- The plate that closes a toy robot's foot from below and holds its one-way wheels. Two per toy, 400,000 a year.
- Datum: the floor, below the ankle axis, on the foot's middle line.
- Foot shell: its opening has a half width of 9.7 at 38.1 mm ahead, 14.7 at 19 ahead, 16.7 at 4 ahead, 14.9 at 11 behind and 9.5 at 22.9 behind. That is at its mouth, 1.5 up; the walls lean in above it, by up to 1.1 at 2.8 up. Its bosses for 2.3 mm screws end 4.7 up, 9.6 left and 6.5 ahead, 9.6 right and 7 behind. Its ribs hold down whatever lies in the plate; they end 4.5 up over the axles and 5.6 up over the pawls' pins.
- Wheels: 7 across, 8.6 wide, on 2 mm axles up to 14.5 long, 3.5 up, 21 ahead and 18 behind.
- A pawl for each wheel: 2.6 wide, with 2 mm pins 6.4 long over all, 5.8 ahead of the axle and 0.9 above it. It must swing freely.
- Load: 20 N fore or aft on one wheel.
- Nothing but tyres may touch the floor.

Hand assembly decides this shape. Wheels and pawls should drop in from above and stay there while the foot goes on, so every axle and pin lies in a slot open at the top, 2.1 mm wide. The axle slots are 14.7 long, for the longest pin. The foot's ribs then close them.

The plate is ABS, 1.3 thick, and its underside is 1.5 off the floor. The wheels' pockets, 9 mm wide, take much of its middle away, and the heel's pocket runs out through the end. Two long ribs beside the pockets tie toe and heel together again, and blocks round the slots carry a wheel's 20 N into the plate.

Screw heads sink into 4.8 mm wells from below, so they can't scratch a table. At the underside the edge stays about 0.25 inside the foot's wall all round. Above, it slopes inward to clear the leaning wall, and the gap grows to about 0.9 at the toe and 1.2 at the heel. Everything opens up or down, so the mould needs no side core.

CAD program (CadQuery, mm):

```python
"""Sole. The origin is the brief's datum; x runs to the left, y to the back, z up."""

import cadquery as cq

CLEAR_D = 2.6
WELL_D = 4.8
TUBE_D = 7
SOLE_Z = 1.5
SOLE_T = 1.3
FOOT_BOTTOM = [(11.2, -39.6), (14, -30), (16.2, -19), (18.2, -4), (16.4, 11), (11, 24.4)]
PIN_D, PIN_L = 2, 14  # wheel axle; the pawls' pins are as thick
PIN_ROOM = 0.7  # a pocket is so much longer than its ISO 2338 pin, which may be 0.5 over
WHEELS_Y = {"toe": -21, "heel": 18}
WHEEL_D = 7
WHEEL_W = 8.6
WHEEL_Z = WHEEL_D / 2
PAWL_PIVOT = (-5.8, 0.9)
PAWL_W = 2.6
PAWL_PIN_L = 6.4
FOOT_SCREWS, FOOT_SEAT_Z = [(9.6, -6.5), (-9.6, 7)], 3.5
RUN = 0.1


def frame(u0, u1, v0, v1, start, end):
    """A block between two corners, from start to end in height."""
    return (
        cq.Workplane("XY", origin=(0, 0, start))
        .moveTo((u0 + u1) / 2, (v0 + v1) / 2)
        .rect(u1 - u0, v1 - v0)
        .extrude(end - start)
    )


def pair(u0, u1, v0, v1, start, end):
    """A block and its mirror image."""
    return frame(u0, u1, v0, v1, start, end).union(frame(-u1, -u0, v0, v1, start, end))


def pegs(spots, d, start, end):
    """Round pegs or holes from start to end in height."""
    return cq.Workplane("XY", origin=(0, 0, start)).pushPoints(spots).circle(d / 2).extrude(end - start)


def footprint(points, inset, z):
    """The foot's outline: square at toe and heel, curved along the sides."""
    side = [(x - inset, y + inset * ((k == 0) - (k == len(points) - 1))) for k, (x, y) in enumerate(points)]
    left = [cq.Vector(x, y, z) for x, y in side]
    right = [cq.Vector(-x, y, z) for x, y in side]
    return cq.Wire.assembleEdges([
        cq.Edge.makeSpline(left),
        cq.Edge.makeLine(left[-1], right[-1]),
        cq.Edge.makeSpline(right),
        cq.Edge.makeLine(right[0], left[0]),
    ])


def pawl_pivot(wheel_y):
    return wheel_y + PAWL_PIVOT[0], WHEEL_Z + PAWL_PIVOT[1]


def cradles():
    """For each wheel's axle and each pawl's pins: y, z, where the cradle begins beside the middle, and the length of its slot."""
    return [cradle for y in WHEELS_Y.values() for cradle in ((y, WHEEL_Z, (WHEEL_W + 0.4) / 2, PIN_L + PIN_ROOM), (*pawl_pivot(y), (PAWL_W + 0.4) / 2, PAWL_PIN_L + 0.4))]


toe, heel = WHEELS_Y.values()
wide, long = (WHEEL_W + 0.4) / 2, WHEEL_D / 2 + 0.3

plate = cq.Solid.makeLoft([footprint(FOOT_BOTTOM, 1.8, SOLE_Z), footprint(FOOT_BOTTOM, 2.95, SOLE_Z + SOLE_T)], True)
sole = (
    cq.Workplane(obj=plate)
    .union(pegs(FOOT_SCREWS, TUBE_D, SOLE_Z + 0.5, FOOT_SEAT_Z + 1.2))
    .union(pair(6.6, 7.8, toe, heel, SOLE_Z + 0.5, WHEEL_Z + 0.7))  # stiffening ribs
)
for y, z, near, length in cradles():
    slot = (
        cq.Workplane("YZ")
        .center(y, z + 2 + RUN / 2)
        .slot2D(4 + PIN_D + RUN, PIN_D + RUN, 90)
        .extrude(length / 2, both=True)
    )
    sole = sole.union(pair(near, length / 2 + 1, y - 2, y + 2, SOLE_Z + 0.5, z + 0.7)).cut(slot)

result = (
    sole
    .cut(frame(-wide, wide, toe - long, toe + long, 0, 10))
    .cut(frame(-wide, wide, heel - long, 30, 0, 10))
    .cut(pegs(FOOT_SCREWS, WELL_D, 0, FOOT_SEAT_Z))
    .cut(pegs(FOOT_SCREWS, CLEAR_D, 0, 10))
)
```
